One gearmotor drives two connecting rods on a 2 g flapping craft, and this shaft links them. Heights are from the top of the motor's pulley, on the motor's axis.

The pulley is plastic, 3 mm in diameter, and may be slit across its top. The rods' eyes are 1.2 mm thick, centred at 7.0 and 10.5 mm, and each runs on a 5.5 mm throw. Seen from above, the upper throw is 45 degrees clockwise of the lower. Both eyes are closed rings, so they have to pass along the shaft to their places, where bits of silicone sleeving, pushed onto the bends on both sides of each eye, will keep them. A bearing in the frame, from 12.8 to 13.95 mm, guides the top. Eyes and bearing will be drilled 0.1 mm over the size you choose, and the eyes' holes have a 45 degree lead-in, 0.25 mm deep, at both ends.

The motor stalls at 9 N mm and turns 17 times a second in use. Each rod pushes with up to 1.4 N. Nobody should have to set the throws on assembly. We build 20 a year.

Closed eyes rule out crank webs wider than the pins, unless the shaft is built up from pieces. A single bent wire lets the eyes slide over every bend, and the bending former fixes the throws.

At stall the torque alone bends an arm with 9 N mm, and the rods' push adds to it. In 0.6 mm spring wire the torque gives 425 MPa; in 0.5 mm it would be 730 MPa with half the stiffness. I choose 0.6 mm stainless spring steel.

All bends have a 1 mm radius, and each crank pin stays straight for the eye's 1.2 mm. To pass such a bend an eye needs a 0.69 mm hole with its lead-ins, and 0.94 mm without them. The 0.7 mm drill just does, so no bend may come out tighter. Between the two pins the wire returns toward the axis, and the arms aim slightly past it.

At the bottom the tail lies across the pulley, so a slit can carry the torque. The slit neither centres the shaft nor holds it down: slide the tail along it until the shaft stands on the motor's axis, then fix it with two drops of epoxy. From there the wire loops up and back to the axis. The top runs through the frame's bearing and stands 2.2 mm above it.

The model, in CadQuery:

```python
"""Crankshaft, about the motor's axis, with the lower throw along +x. z = 0 is under the motor, 20.1 mm below the top of its pulley."""

import math
import cadquery as cq

THROW = 5.5
THROW_OFFSET = 45  # degrees between the two throws, which keeps the two wings nearly in step
CRANK_WIRE = 0.6
BEND_R = 1
HUB_PLAY = 0.2  # under, between and over the hubs of the two wings, which lie level with the rods' eyes
HUB_OUTER, HUB_INNER = 1.1, 1.65  # height of a wing's hub from the level of its rod's eye, toward the frame and toward the other wing
LOWER_WING_Z = 27.1
UPPER_WING_Z = LOWER_WING_Z + 2 * HUB_INNER + HUB_PLAY
THRUST_PAD = 1  # under the frame's top bar, which holds the bearing: takes the wings' lift and keeps the bar clear of the upper rod and the crank's top arm
WINDOW_TOP = UPPER_WING_Z + HUB_OUTER + HUB_PLAY + THRUST_PAD
BAR = 1
BOSS_PROUD = 0.15
BOSS_H = BAR + BOSS_PROUD
BOSS_TOP = WINDOW_TOP + BOSS_H
SHANK_H = 1.2
MOTOR_LENGTH = 20.1
SLIT_DEPTH = 0.6
TAIL_Z = MOTOR_LENGTH - SLIT_DEPTH + CRANK_WIRE / 2
TAIL_FLAT, TAIL_REACH, TAIL_RISE = 1.9, 3.2, 1.9
LOOP_REACH, LOOP_H, LOOP_RISE = 2.4, 2.6, 0.8
WEB = SHANK_H / 2 + BEND_R  # half the length of a crank pin, from arm to arm: it is straight for the whole height of the eye
APEX = 1.7  # the arms between the two pins aim this far past the axis
CRANK_PROUD = 2.2  # short enough for the crank to enter the bearing from below, in the room above the frame's seat for the motor


def polar(radius, angle, z=0.0):
    return cq.Vector(radius * math.cos(math.radians(angle)), radius * math.sin(math.radians(angle)), z)


CRANK_LINE = [
    cq.Vector(TAIL_REACH, 0, TAIL_Z + TAIL_RISE),
    cq.Vector(TAIL_FLAT, 0, TAIL_Z),
    cq.Vector(-LOOP_REACH, 0, TAIL_Z),
    cq.Vector(-LOOP_REACH, 0, TAIL_Z + LOOP_H),
    cq.Vector(0, 0, TAIL_Z + LOOP_H + LOOP_RISE),
    cq.Vector(0, 0, LOWER_WING_Z - WEB),
    polar(THROW, 0, LOWER_WING_Z - WEB),
    polar(THROW, 0, LOWER_WING_Z + WEB),
    polar(-APEX, -THROW_OFFSET / 2, (LOWER_WING_Z + UPPER_WING_Z) / 2),
    polar(THROW, -THROW_OFFSET, UPPER_WING_Z - WEB),
    polar(THROW, -THROW_OFFSET, UPPER_WING_Z + WEB),
    cq.Vector(0, 0, UPPER_WING_Z + WEB),
    cq.Vector(0, 0, BOSS_TOP + CRANK_PROUD),
]
corners = CRANK_LINE
diameter = CRANK_WIRE

path = cq.Workplane(obj=cq.Wire.makePolygon(corners).fillet(BEND_R))
wire = (
    cq.Workplane(cq.Plane(origin=corners[0], normal=corners[1] - corners[0]))
    .circle(diameter / 2)
    .sweep(path, transition="transformed")
)

result = wire
```
